In a 48 V motor the enamelled wire must not touch the sharp edges of the stamped stator. One liner goes into each slot before winding.

- Stack: 30.1 mm long, six teeth 4.4 mm wide. The tooth flanks run from 10.5 to 15.7 mm from the shaft's axis, corners R0.4; the slot's floor is an arc of R12, 16.1 mm from the axis at its middle, that runs on straight to the corners.
- At 10.5 mm the flanks meet the tooth shoes, which reach 4.6 mm from the tooth's centre line, with tips rounded to R0.4. The 2 mm opening between shoes must stay free for the wire.
- An insulator with the same slot shape, 1.2 mm thick, lies on each end of the stack.
- The first layer of wire starts 2.42 mm from the tooth's centre line.
- Supply surges reach 78 V. The winding is cut off at 120 °C.
- 9,000 a year.

Wire and tooth leave 2.42 − 2.2 = 0.22 mm for insulation, so the liner is polyester film 0.2 mm thick. That is ample for 78 V and bears the 120 °C cut-out. It is cut flat by laser and creased hot over a form of the slot, which a thin film needs to stay in the corners.

The film follows both flanks and the floor in one piece. At each shoe it turns in by 2.2 mm and covers the underside, where the innermost turns would rub. That lip ends 4.4 mm from the tooth's centre line, short of the shoe's tip, so the opening stays free.

It is 30.9 mm long, 0.4 more than the stack at each end. These cuffs lie inside the end insulators' slots, so no steel edge is bare at the joint. The coils trap the liner once they are wound.

CAD program (FreeCAD, mm):

```python
"""Slot liner. It lies in the slot along +v."""

import math
import FreeCAD as App
import Part
from FreeCAD import Vector

STATOR_BORE = 19
SHEET_T = 0.35
SHEETS = 86
SLOTS = 6
STACK_L = SHEET_T * SHEETS  # stacked to this height within one sheet, whatever the count
TOOTH_W, SHOE_V, SLOT_OPEN, YOKE_V, SLOT_APEX, SLOT_FLOOR_R, SLOT_R = 4.4, 10.5, 2, 15.7, 16.9, 12, 0.4
LINER_T, LINER_CUFF, LINER_LIP = 0.2, 0.4, 2.2


def turned(u, v, angle):
    a = math.radians(angle)
    return u * math.cos(a) - v * math.sin(a), u * math.sin(a) + v * math.cos(a)


def mirrored(half):
    """The corners of a symmetric outline, anticlockwise, from those of its +u half."""
    return half + [(-u, v, r) for u, v, r in half[::-1] if u]


def slot_corners(mouth=STATOR_BORE / 2 - 1):
    """One slot, which lies along +v; it opens into the bore and ends at v = mouth."""
    pitch = math.radians(180 / SLOTS)
    beside = lambda across, out: turned(-across, out, -180 / SLOTS)
    tip = (SHOE_V * math.sin(pitch) - SLOT_OPEN / 2) / math.cos(pitch)
    return mirrored([(SLOT_OPEN / 2, mouth, 0), (*beside(tip, SHOE_V), SLOT_R), (*beside(TOOTH_W / 2, SHOE_V), SLOT_R),
                     (*beside(TOOTH_W / 2, YOKE_V), SLOT_R), (0, SLOT_APEX, SLOT_FLOOR_R)])


def liner_corners():
    """The liner's outer face, from one lip round the slot to the other."""
    lip = turned(-TOOTH_W / 2 - LINER_LIP, SHOE_V, -180 / SLOTS)
    return mirrored([(*lip, 0)] + slot_corners()[2:5])


def bent_path(corners, inset=0):
    """Straights and arcs through corners (point, radius): a list of (start, end) and (start, middle, end).

    The corners all turn left; inset moves the path to its left.
    """
    points, path = [Vector(*p) for p, _ in corners], []
    aside = lambda p, q: Vector(0, 0, 1).cross(q - p).normalize() * inset
    last = points[0] + aside(points[0], points[1])
    for before, here, after, (_, radius) in zip(points, points[1:], points[2:], corners[1:]):
        a, b = (before - here).normalize(), (after - here).normalize()
        half = math.acos(a.dot(b)) / 2
        reach = radius / math.tan(half)
        crown = here + (a + b).normalize() * (radius / math.sin(half) - radius + inset)
        arc_start = here + a * reach + aside(before, here)
        arc_end = here + b * reach + aside(here, after)
        path += [(last, arc_start), (arc_start, crown, arc_end)]
        last = arc_end
    return path + [(last, points[-1] + aside(points[-2], points[-1]))]


corners = [((u, v, 0), r) for u, v, r in liner_corners()]
outer = bent_path(corners)
inner = bent_path(corners, LINER_T)
outline = outer + [(outer[-1][-1], inner[-1][-1])] + [points[::-1] for points in inner[::-1]] + [(inner[0][0], outer[0][0])]
edges = [(Part.LineSegment if len(points) == 2 else Part.Arc)(*points).toShape() for points in outline]
profile = Part.Face(Part.Wire(edges))

result = profile.extrude(Vector(0, 0, STACK_L + 2 * LINER_CUFF))
Part.show(result)
```
